- Takes an air motor's torque from the rotor to three planets: 15 N m at most, 4,365 rpm loaded, both directions.
- Rotor shoulder at z = 0. Ahead of it lies a 9.7 mm waist with a 1 mm fillet at the shoulder, then an external involute spline, module 0.6, 19 teeth, 20°, from z = 8.6 to 19.6.
- A retaining washer, 15 mm across, stands at z = 19.6.
- Planets: 30 teeth, module 1, 20°, on a 25.5 mm radius, faces from z = 4.4 to 19.4. They can shift 0.5 mm either way. The stage needs a 21-tooth sun.
- Load must share itself among the planets.
- Planet washers leave a 27 mm circle free. Grease lubricated.
- 300 a year.

A sun held rigidly would load whichever planet stands closest. This one slides loosely on the rotor's spline and is 19.4 mm long in a 19.6 mm space, so it can settle between the three.

The teeth start at 3.4 mm, 1 mm before the planets, to cover rearward shift. Behind them is an 18.2 mm hub. It is smaller than the 18.5 mm tooth root, so the hob runs out freely.

The spline is broached first and the gear hobbed on it, which keeps the two concentric. Then the 16MnCr5 is case-hardened and both faces are ground. About 2.8 mm of steel remains between spline and tooth roots. At 15 N m the spline flanks see less than 20 MPa.

A chamfer opens the rear mouth to 11.7 mm. Without it the spline's edge would ride on the rotor's fillet.

The part in FreeCAD (millimetres):

```python
"""First sun."""

from math import acos, cos, degrees, pi, radians, sin, tan

import FreeCAD as App
import Part
from FreeCAD import Vector

EDGE, LEAD_IN = 0.3, 0.5
BODY_Z = 41
BODY_FLOOR = 15
REAR_PLATE_T = 18
PLATE_WALL = 3.5
CYLINDER_L = 90
ROTOR_BEARING = (17, 40, 12)
FRONT_JOURNAL_L = 14.5
WAVE_SPRING = (33.5, 39.6, 2)
ROTOR_SEAL = (20, 35, 6)
SEAL_CLIP, SEAL_CLIP_EDGE = (37, 1.6, 1.5, -3.4), 0.9  # a DIN 472 circlip: groove, its width, thickness, breadth; then the land beside the groove
ROTOR_SPLINE = (0.6, 19)
ROTOR_WAIST_D = 9.7
MODULE = 1
PRESSURE_ANGLE = 20
SUN_TEETH = 21
BACKLASH = 0.05
SPLINE_PLAY = 0.03
FIRST_FACE = 15
WASHER_T = 1
SIDE_PLAY = 0.1
CHEEK_T = 5
CHEEK_BOSS_H = 2.26
THRUST_T = 2.66
THRUST_FLOAT = 0.4
SUN_HUB_D = 18.2
SUN_OVERHANG = 1
SUN_MOUTH_D = 11.7  # the first sun's chamfer clears the fillet of the rotor's waist


def polar(r, angle):
    return Vector(r * cos(radians(angle)), r * sin(radians(angle)), 0)


def tip_d(module, count):
    return module * (count + 2)


def spline_bore(module, count):
    """An internal spline's teeth are short, to clear the root fillets of the hobbed ones."""
    return round(module * (count - 1.2), 1)


REAR_PLATE_Z = BODY_Z + BODY_FLOOR
CYLINDER_Z = REAR_PLATE_Z + REAR_PLATE_T
ROTOR_SEAL_Z = CYLINDER_Z + CYLINDER_L + PLATE_WALL
SEAL_CLIP_Z = ROTOR_SEAL_Z + ROTOR_SEAL[2]
WAVE_SPRING_Z = SEAL_CLIP_Z + SEAL_CLIP[1] + SEAL_CLIP_EDGE
FRONT_BEARING_Z = WAVE_SPRING_Z + WAVE_SPRING[2]
GEAR_FLOOR_Z = FRONT_BEARING_Z + ROTOR_BEARING[2]
FIRST_SUN_Z = FRONT_BEARING_Z + FRONT_JOURNAL_L
CHEEK_RISE = THRUST_T + THRUST_FLOAT - CHEEK_BOSS_H + CHEEK_T
FIRST_CARRIER_Z = GEAR_FLOOR_Z + CHEEK_RISE
FIRST_SUN_L = FIRST_CARRIER_Z + WASHER_T + SIDE_PLAY + FIRST_FACE - FIRST_SUN_Z
SUN_HUB_L = FIRST_SUN_L - FIRST_FACE - SUN_OVERHANG


def teeth(module, count, play, bore=None):
    """Involute teeth, one of them on +x. With bore, the opening of an internal gear or spline whose tips stand on that diameter."""
    pitch_r, pressure = module * count / 2, radians(PRESSURE_ANGLE)
    base_r, low, high = pitch_r * cos(pressure), bore / 2 if bore else pitch_r - module, pitch_r + module
    crest = high + module / 4 if bore else high
    root = low if bore else low - module / 4
    thickness = pi * module / 2 + (play if bore else -play)

    def half_angle(r):
        roll = acos(min(base_r / r, 1))
        return degrees(thickness / 2 / pitch_r + tan(pressure) - pressure - tan(roll) + roll)

    start = max(base_r, low)
    radii = [start + (high - start) * share for share in (0, 0.12, 0.35, 0.65, 1)]
    step, foot = 360 / count, half_angle(low)
    rising, falling = Part.BSplineCurve(), Part.BSplineCurve()
    rising.interpolate([polar(r, -half_angle(r)) for r in radii])
    falling.interpolate([polar(r, half_angle(r)) for r in reversed(radii)])
    tip = Part.Arc(polar(high, -half_angle(high)), Vector(crest, 0, 0), polar(high, half_angle(high)))
    gap = Part.Arc(polar(low, foot), polar(root, step / 2), polar(low, step - foot))

    curves = [rising, tip, falling]
    if start > low:
        curves = [Part.LineSegment(polar(low, -foot), polar(start, -foot)), *curves,
                  Part.LineSegment(polar(start, foot), polar(low, foot))]
    tooth = [curve.toShape() for curve in [*curves, gap]]

    return Part.Face(Part.Wire([edge.rotated(Vector(0, 0, 0), Vector(0, 0, 1), k * step)
                                for k in range(count) for edge in tooth]))


def rotor_socket():
    return teeth(*ROTOR_SPLINE, SPLINE_PLAY, spline_bore(*ROTOR_SPLINE))


hub = Part.makeCylinder(SUN_HUB_D / 2, SUN_HUB_L)
hub = hub.makeChamfer(EDGE, [e for e in hub.Edges if e.BoundBox.ZMax < EDGE])

gear = teeth(MODULE, SUN_TEETH, BACKLASH).extrude(Vector(0, 0, FIRST_SUN_L - SUN_HUB_L))
gear = gear.translated(Vector(0, 0, SUN_HUB_L))

# A 45 degree cone chamfers the tips; its seam lies on -x, in a gap between teeth
lead_r = tip_d(MODULE, SUN_TEETH) / 2 - LEAD_IN
lead = Part.makeCone(lead_r + FIRST_SUN_L, lead_r, FIRST_SUN_L)
gear = gear.common(lead.rotated(Vector(0, 0, 0), Vector(0, 0, 1), 180))

sun = hub.fuse(gear)
sun = sun.cut(rotor_socket().extrude(Vector(0, 0, FIRST_SUN_L)))
sun = sun.cut(Part.makeCone(SUN_MOUTH_D / 2, ROTOR_WAIST_D / 2, (SUN_MOUTH_D - ROTOR_WAIST_D) / 2))

result = sun
Part.show(result)
```
